Strapped batteries slide on a smooth plate and chafe on screw heads. A pad is needed on the top plate of a quadcopter, with its datum at the plate's centre, x aft.

- The battery is centred, up to 200 mm long and 70 mm wide.
- Button heads 1.65 mm high and 5.7 mm across stand at (±65.5, ±23.5). The battery must not touch them.
- Strap slots run from x = 28 to 56 on both sides of the centre, with their inner edges at y = ±20.5. Keep them open.
- A cooling window starts at x = 58 and should also stay open.
- The battery presses down with up to 344 N.
- The pad must stay on when the battery is changed, in rain and from −10 to 40 °C.
- Quantity: 2,000 a year.

Grip and a little give point to rubber. NBR with an adhesive back stays on the plate when the battery comes off, and a steel-rule die cuts it from strip in one stroke. How the adhesive lasts in rain is to be tested.

Thickness comes from the screw heads: 3 mm holds the battery 1.35 mm above them. Full load is 344 N over 108 × 36 mm, about 0.09 MPa, which squeezes the rubber little.

Length and width come from the openings around it. At 108 mm long the pad ends at x = 54, 4 mm before the cooling window. At 36 mm wide it stops 2.5 mm short of the strap slots. Corners of 5 mm radius are less likely to peel than square ones.

The model, in FreeCAD:

```python
"""Battery pad."""

import FreeCAD as App
import Part
from FreeCAD import Vector

GRIP_L, GRIP_W, GRIP_T, GRIP_R = 108, 36, 3, 5  # thick enough to keep the battery off the screw heads

pad = Part.makeBox(GRIP_L, GRIP_W, GRIP_T, Vector(-GRIP_L / 2, -GRIP_W / 2, 0))
corners = [e for e in pad.Edges if e.BoundBox.ZLength > GRIP_T / 2]
pad = pad.makeFillet(GRIP_R, corners)

result = pad
Part.show(result)
```
